The left hull wall of a small tracked robot joins suspension, idler and drive: five yearly, wet and gritty, 250 N up at any wheel. Points are (x,z), mm, aft and up from the first pivot.

Inside, 11 mm in from the outer seat: bulkheads at x −5…5, 455…471, 585…606 (M4 x 0/463/592, z 8/44; 5 mm pins z 18/34); gaskets at z −3 (floor) and 55.5 (lids), M3 5 mm further in, 13 at the rear lid, floor x 35/113/191/269/347/425/488/562, lids x 35/85/107/188/269/350/372/425/488/562; reducer (521.1,30.2), pilot 28, four M3 on 35 at 45°; carrier M6 (471,73) (473,100) (598,98), pins (486,73) (609,88).

Outside: 37×7 output bearing (565.5,44); gear housing round it, M3 at radius 51, ±45/85/125/162° from the reducer, pins ±105°; side plate M4 x 50/173/290/407 z −10, (52,66), x 219/231/400/412 z 101.5, pins (135,66) (321,66); idler guide M4 x 2/70 z 85/101; spring bracket M4 x 318/333 z 87/99.

Gears, bearings and pivots all take their position from this wall, so I mill it in one piece from 7075. The ledges for floor and lids are part of it, which leaves no joint there to leak.

The neighbours set the 11 mm thickness. Pockets 9 mm deep from outside take the weight out and leave a 2 mm skin, with ribs between them and solid metal round the screws.

The ledges are only 3 mm thick but swell to 10.5 mm at each M3 screw, so that the 7 mm threads end blind. They are 10 mm wide, and 18 mm under the rear lid, whose screws stand further in.

The output bearing slides into a 37.01 mm seat, 7.5 mm deep. A 33 mm relief behind it frees the inner ring, and 2.5 mm of closed wall remains toward the electronics. The bulkhead pins sit in blind reamed holes for the same reason.

The part in FreeCAD (millimetres):

```python
"""Left wall. The brief's x and z are x and y here, from the same pivot; the program's z points outward from the hull, with 0 at the outer seat."""

import FreeCAD as App
import Part
from FreeCAD import Vector
from math import asin, atan2, cos, degrees, dist, hypot, radians, sin, tan


def polar(r, angle, centre=(0, 0)):
    return centre[0] + r * cos(radians(angle)), centre[1] + r * sin(radians(angle))


def bearing_of(a, b):
    return degrees(atan2(b[1] - a[1], b[0] - a[0]))


def turned_by(point, angle, centre=(0, 0)):
    return polar(hypot(*point), bearing_of((0, 0), point) + angle, centre)


def ring_of(r, count, first=0, centre=(0, 0)):
    return [polar(r, first + 360 * k / count, centre) for k in range(count)]


THREAD_PITCH = {2.5: 0.45, 3: 0.5, 4: 0.7, 5: 0.8, 6: 1, 8: 1.25, 10: 1, 12: 1, 16: 1, 20: 1, 22: 1}  # fine from M10
CLEAR = {2.5: 2.9, 3: 3.4, 4: 4.5, 5: 5.5, 6: 6.6, 8: 9, 10: 10.5}
HEAD_ROOM = {3: (6.2, 3.3), 4: (7.6, 4.4), 5: (9.2, 5.4), 6: (11, 6.4), 8: (14, 8.4)}
BEARING_W = 7
DOWEL_D, DOWEL_L, DOWEL_ROOM = 5, 12, 0.3
LEAD = 0.5
SLIDING_SEAT_D = 37.01
WALL_T = 11
WALL_TOP = 107
KEEL = -15
NOSE_X = -5
LEDGE_W = 10
LEDGE_T = 3
LEDGE_BOSS_W = 8
LEDGE_BOSS_H = 10.5
LEDGE_GAP = 0.2
LEDGE_TAP = 7
HATCH_LEDGE_W = 18
FLOOR_T, LID_T = 3, 1.5
GASKET_GAP = 2
BELLY, DECK = -8, 59
FLOOR_TOP, LID_UNDER = BELLY + FLOOR_T, DECK - LID_T
RIM_LOW, RIM_HIGH = FLOOR_TOP + GASKET_GAP, LID_UNDER - GASKET_GAP
FRONT_BULKHEAD, MID_BULKHEAD, REAR_BULKHEAD = (NOSE_X, 5), (455, 471), (585, 606)
SEAM_X = sum(MID_BULKHEAD) / 2
BULKHEAD_SCREW_X, BULKHEAD_SCREW_Z, BULKHEAD_DOWEL_Z = (0, SEAM_X, 592), (8, 44), (18, 34)
BULKHEAD_SCREWS, BULKHEAD_DOWELS = ([(x, z) for x in BULKHEAD_SCREW_X for z in heights] for heights in (BULKHEAD_SCREW_Z, BULKHEAD_DOWEL_Z))
STRIP_X = (96, 361)
STRIP_SCREW_GAP = 22
STRIP_SCREW_X = [x + s * STRIP_SCREW_GAP / 2 for x in STRIP_X for s in (-1, 1)]
FLOOR_LEDGE_X = [35 + 78 * k for k in range(6)]
FRONT_LEDGE_X = [35, 188, 269, 425]
REAR_LEDGE_X = [488, 562]
CELL_DEPTH, POCKET_R, CELL_R = 9, 3.5, 2.5
BAYS, BAY_Z, BAY_BOSS = [(8 + 111 * k, 116 + 111 * k) for k in range(4)], (-12.5, 60.5), (12, 8)  # behind the side plate
CELL_ROWS = {(99, 105): [(8, 65), (75, 214), (236, 313), (338, 395), (417, 466)],  # from z, to z: spans of x
             (85, 96.5): [(8, 65), (75, 160), (163, 252), (255, 313), (338, 357), (360, 440), (443, 466)],
             (63, 82): [(8, 47), (57, 130), (140, 252), (255, 316), (326, 440), (443, 464)],
             (52, 60.5): [(452, 479)], (21, 41): [(470, 479)], (-4.5, 4.5): [(478, 488)]}
RIB_X = 482
REAR_CELLS = [[(493, -4.5), (528, -4.5), (515, 4.5), (493, 4.5)], [(RIB_X, 8), (510, 8), (499, 18.5), (RIB_X, 18.5)],
              [(RIB_X, 21), (497, 21), (497, 41), (RIB_X, 41), (RIB_X, 35.5), (489.5, 35.5), (489.5, 26.5), (RIB_X, 26.5)],
              [(RIB_X, 43.5), (501, 43.5), (509, 60.5), (RIB_X, 60.5)],
              [(RIB_X, 63), (510, 63), (522, 85), (RIB_X, 95.5), (RIB_X, 77.5), (490.5, 77.5), (490.5, 68.5), (RIB_X, 68.5)],
              [(RIB_X, 98.5), (525, 87), (545, 99), (545, 105), (RIB_X, 105)]]
WALL_SPARE_HOLES = [(485, 31), (475, 47), (475, 14), (473, 0)]
RAIL_HOLES = [(x, 102) for x in (130, 152, 174, 196, 345, 360)]
PEAKS = (225, 406)
PEAK_SCREW_Z = 101.5
PEAK_SCREW_GAP = 12
PLATE_SCREWS = [(x + s * PEAK_SCREW_GAP / 2, PEAK_SCREW_Z) for x in PEAKS for s in (-1, 1)] + [(x, -10) for x in (50, 173, 290, 407)] + [(52, 66)]
PLATE_DOWELS = [(135, 66), (321, 66)]
SLIDE_Z = 93
GUIDE_X = 36
GUIDE_SCREWS = [(x, y) for x in (-34, 34) for y in (-8, 8)]
BRACKET_X = 297
BRACKET_SCREWS = [(x, y) for x in (21, 36) for y in (-6, 6)]
SPROCKET, OUTPUT = (672, 77), (565.5, 44)
CHAIN_ANGLE = bearing_of(OUTPUT, SPROCKET)
MODULE = 1.5
PINION_TEETH = 17
GEAR_TEETH = 45
GEAR_SPAN, NOSE_ANGLE = MODULE * (PINION_TEETH + GEAR_TEETH) / 2, CHAIN_ANGLE + 180
MOTOR = polar(GEAR_SPAN, NOSE_ANGLE, OUTPUT)
HOUSING_R = 57
HOUSING_FLANGE_T = 5
HOUSING_SCREWS = [polar(51, s * a) for a in (45, 85, 125, 162) for s in (-1, 1)]
HOUSING_DOWELS = [polar(51, s * 105) for s in (-1, 1)]
H_INNER_BEARING = -0.5 - BEARING_W
REDUCER_PILOT_D = 28
PILOT_DEPTH = 2.5
REDUCER_SCREWS = ring_of(17.5, 4, 45)
CARRIER_THREAD = 6
CARRIER_SCREWS = [(471, 73), (473, 100), (598, 98)]
CARRIER_DOWELS = [(486, 73), (609, 88)]
UP, DOWN = Vector(0, 0, 1), Vector(0, 0, -1)


def belt(circles):
    """A band laid anticlockwise round circles (x, y, r), r negative where it curves outward: each circle with the heading in and the angle of wrap."""
    headings = [bearing_of(a, b) - degrees(asin(max(-1, min(1, (b[2] - a[2]) / dist(a[:2], b[:2]))))) for a, b in zip(circles, circles[1:] + circles[:1])]
    return [(c, headings[k - 1], (headings[k] - headings[k - 1]) % (360 if c[2] > 0 else -360)) for k, c in enumerate(circles)]


def on_circle(circle, heading):
    return Vector(*polar(circle[2], heading - 90, circle), 0)


def wrap(circles):
    """The face inside a band round circles."""
    wraps = belt(circles)
    edges = []
    for (c, heading, angle), (after, out, _) in zip(wraps, wraps[1:] + wraps[:1]):
        end, start = on_circle(c, out), on_circle(after, out)
        edges.append(Part.Arc(on_circle(c, heading), on_circle(c, heading + angle / 2), end).toShape())
        edges.append(Part.LineSegment(end, start).toShape())
    return Part.Face(Part.Wire(edges))


def rounded(points, r, sharp_xs=()):
    """A polygon with its corners rounded, save those at sharp_xs."""
    corners = []
    for before, point, after in zip(points[-1:] + points[:-1], points, points[1:] + points[:1]):
        corner = Vector(*point, 0)
        if point[0] in sharp_xs:
            corners.append((corner, None, corner))
            continue
        a = (Vector(*before, 0) - corner).normalize()
        b = (Vector(*after, 0) - corner).normalize()
        half = a.getAngle(b) / 2
        middle = corner + (a + b).normalize() * (r / sin(half) - r)
        corners.append((corner + a * (r / tan(half)), middle, corner + b * (r / tan(half))))
    edges = []
    for (start, middle, end), following in zip(corners, corners[1:] + corners[:1]):
        if middle is not None:
            edges.append(Part.Arc(start, middle, end).toShape())
        edges.append(Part.LineSegment(end, following[0]).toShape())
    return Part.Face(Part.Wire(edges))


def facing(way, points, z=None):
    """Places on a face that looks that way."""
    return [(Vector(*p) if z is None else Vector(p[0], p[1], z), way) for p in points]


def drill(part, places, d, depth, lead=0):
    part = part.cut([Part.makeCylinder(d / 2, depth, p, way * -1) for p, way in places])
    if lead:
        part = part.cut([Part.makeCone(d / 2 + lead, d / 2, lead, p, way * -1) for p, way in places])
    return part


def tap(part, places, d, depth):
    """A blind tapped hole, with its core two pitches deeper."""
    part = drill(part, places, d, depth)
    return drill(part, places, d - THREAD_PITCH[d], depth + 2 * THREAD_PITCH[d])


def dowel_hole(part, places, depth):
    """A blind reamed hole, with its drilled core a little deeper."""
    part = drill(part, places, DOWEL_D, depth + DOWEL_ROOM)
    return drill(part, places, DOWEL_D - 0.2, depth + 1)


def counterbore(part, places, d, depth):
    part = drill(part, places, CLEAR[d], depth)
    return drill(part, places, *HEAD_ROOM[d])


def layer(face, low, high):
    return face.translated(Vector(0, 0, low)).extrude(Vector(0, 0, high - low))


def shifted(points, by):
    return [(x + by[0], y + by[1]) for x, y in points]


WALL_THROUGH_M4 = PLATE_SCREWS + shifted(GUIDE_SCREWS, (GUIDE_X, SLIDE_Z)) + shifted(BRACKET_SCREWS, (BRACKET_X, SLIDE_Z))


def wall_cells():
    """The pockets between the wall's ribs; those at the rear follow the gear housing, and go round their bosses."""
    bosses = [x for x, z in PLATE_SCREWS if z < 0]
    bays = [[*with_bosses(span, BAY_Z[0], bosses, *BAY_BOSS), (span[1], BAY_Z[1]), (span[0], BAY_Z[1])] for span in BAYS]
    cells = [[(x0, z0), (x1, z0), (x1, z1), (x0, z1)] for (z0, z1), spans in CELL_ROWS.items() for x0, x1 in spans]
    return [rounded(bay, POCKET_R) for bay in bays] + [rounded(cell, CELL_R) for cell in cells + REAR_CELLS]


def with_bosses(span, z, xs, wide, high):
    """An edge along x that steps aside at each screw."""
    steps = [(x + s * wide / 2, z + up * high) for x in xs if span[0] < x < span[1] for s, up in ((-1, 0), (-1, 1), (1, 1), (1, 0))]
    return [(span[0], z), *steps, (span[1], z)]


def ledge(span, screw_xs, rim, way):
    """A shelf for the floor or a lid, thickened at each screw."""
    edge = with_bosses(span, rim + way * LEDGE_T, sorted(screw_xs), LEDGE_BOSS_W, way * (LEDGE_BOSS_H - LEDGE_T))
    return rounded(edge + [(span[1], rim), (span[0], rim)], POCKET_R, sharp_xs=span)


FRONT_BAY, REAR_BAY = ((a[1] + LEDGE_GAP, b[0] - LEDGE_GAP) for a, b in ((FRONT_BULKHEAD, MID_BULKHEAD), (MID_BULKHEAD, REAR_BULKHEAD)))
LEDGES = [(FRONT_BAY, FLOOR_LEDGE_X, RIM_LOW, 1, LEDGE_W), (REAR_BAY, REAR_LEDGE_X, RIM_LOW, 1, LEDGE_W),
          (FRONT_BAY, FRONT_LEDGE_X + STRIP_SCREW_X, RIM_HIGH, -1, LEDGE_W), (REAR_BAY, REAR_LEDGE_X, RIM_HIGH, -1, HATCH_LEDGE_W)]


def make_left_wall():
    on_housing = lambda points: [turned_by(p, NOSE_ANGLE, OUTPUT) for p in points]
    wall = layer(wrap([(NOSE_X + 4, KEEL + 4, 4), (462, KEEL + 4, 4), (480, BELLY - 8, -8), (526, BELLY - 8, -8), (*OUTPUT, HOUSING_R),
                       (606, WALL_TOP - 12, 12), (NOSE_X + 4, WALL_TOP - 4, 4)]), -WALL_T, 0)
    for span, screw_xs, rim, way, width in LEDGES:
        wall = wall.fuse(layer(ledge(span, screw_xs, rim, way), -WALL_T - width, -WALL_T)).removeSplitter()
        wall = tap(wall, facing(Vector(0, -way, 0), [(x, rim, LEDGE_W / 2 - WALL_T - width) for x in screw_xs]), 3, LEDGE_TAP)
    wall = wall.cut([layer(cell, -CELL_DEPTH, 0) for cell in wall_cells()])
    wall = drill(wall, facing(UP, WALL_THROUGH_M4, 0), 4, WALL_T)
    wall = drill(wall, facing(UP, RAIL_HOLES, 0), CLEAR[3], WALL_T)
    wall = tap(wall, facing(UP, WALL_SPARE_HOLES, 0), 3, 6.5)
    wall = counterbore(wall, facing(UP, CARRIER_SCREWS, 0), CARRIER_THREAD, WALL_T)
    wall = drill(wall, facing(UP, PLATE_DOWELS + CARRIER_DOWELS, 0), DOWEL_D, WALL_T)
    wall = counterbore(wall, facing(UP, BULKHEAD_SCREWS, 0), 4, WALL_T)
    wall = dowel_hole(wall, facing(DOWN, BULKHEAD_DOWELS, -WALL_T), DOWEL_L / 2)
    wall = tap(wall, facing(UP, on_housing(HOUSING_SCREWS), 0), 3, 6.5)
    wall = dowel_hole(wall, facing(UP, on_housing(HOUSING_DOWELS), 0), DOWEL_L - HOUSING_FLANGE_T)
    wall = drill(wall, facing(UP, [OUTPUT], 0), SLIDING_SEAT_D, -H_INNER_BEARING, LEAD)
    wall = drill(wall, facing(UP, [OUTPUT], 0), 33, 1 - H_INNER_BEARING)
    wall = drill(wall, facing(UP, [MOTOR], 0), 20, WALL_T)  # the reducer's shaft, pilot and screws
    wall = counterbore(wall, facing(UP, shifted(REDUCER_SCREWS, MOTOR), 0), 3, WALL_T)
    wall = drill(wall, facing(DOWN, [MOTOR], -WALL_T), REDUCER_PILOT_D, PILOT_DEPTH, LEAD)
    return wall.removeSplitter()


result = make_left_wall()
Part.show(result)
```
